A toy tank's hull needs its sloping front closed, above the front axle. Positions are x forward and z up from the floor, in mm.

- It stands between two side walls, 70 apart inside and 2.5 thick. Each has one slot, 8.2 x 2.6, centred at (71.1, 43) and falling forward at 30 degrees.
- Other plates already screw the two walls together.
- The deck ends behind it at x = 59.3, between z = 49 and 51.5.
- A turning 2 mm axle crosses under it at (76, 36.5) and must not be touched.
- Load: a finger's push of 10 N in the middle.
- A child holds it in place while the second wall goes on, so it should need as little handling as possible. 20,000 a year, used indoors.

The walls are screwed together elsewhere and can't spread, so this plate needs no screws. Two plain tabs, 8 mm wide, sit in the slots and the walls trap it. That saves the child two screws at the moment when a hand is already busy. A 0.5 mm lead-in on the tabs helps them find the slots.

It is laser-cut from 2.5 mm plywood, to suit the 2.6 mm slot. Its underside then passes 0.9 mm clear of the axle.

The plate is 26 mm long, centred on its tabs. Its upper edge stops 0.2 mm short of the deck, so the joint looks closed without forcing the two together. A 10 N push over the 70 mm span gives 175 N mm / 27 mm³, about 6.5 MPa.

The part in build123d (millimetres):

```python
"""Glacis, drawn flat: x runs forward down its slope, y from wall to wall, and the origin is the middle of its underside."""

from build123d import *

PLY = 2.5  # set to each batch's measured sheet; the tabs follow, and the walls' slots are cut 0.1 wider than the sheet
TAB_H = PLY - 0.2  # ends just under the wall's outer face
SHORT_TAB = 8
TAB_LEAD_IN = 0.5
SCREW_L = 6
SLIT_W, SLIT_L = 1.6, SCREW_L + 0.6
HULL_HALF = 35  # inside
GLACIS_L = 26


def tab_pair(length, reach):
    """A strip along y whose two ends are tabs with a lead-in."""
    with BuildSketch() as strip:
        Rectangle(length, 2 * reach)
        chamfer(strip.vertices(), TAB_LEAD_IN)
    return strip.sketch


def cross_plate(back, ahead, half, tab, tabs_at=(0,), slit=True):
    """The outline of a plate that stands between two sides, with its tabs."""
    tabs = tab_pair(tab, half + TAB_H)
    with BuildSketch() as plate:
        with Locations(((back + ahead) / 2, 0)):
            Rectangle(ahead - back, 2 * half)
        with Locations(*[(x, 0) for x in tabs_at]):
            add(tabs)
            if slit:
                with GridLocations(0, 2 * (half + PLY) - SLIT_L, 1, 2):
                    Rectangle(SLIT_W, SLIT_L, mode=Mode.SUBTRACT)
    return plate.sketch


with BuildPart() as glacis:
    extrude(cross_plate(-GLACIS_L / 2, GLACIS_L / 2, HULL_HALF, SHORT_TAB, slit=False), amount=PLY)

result = glacis.part
```
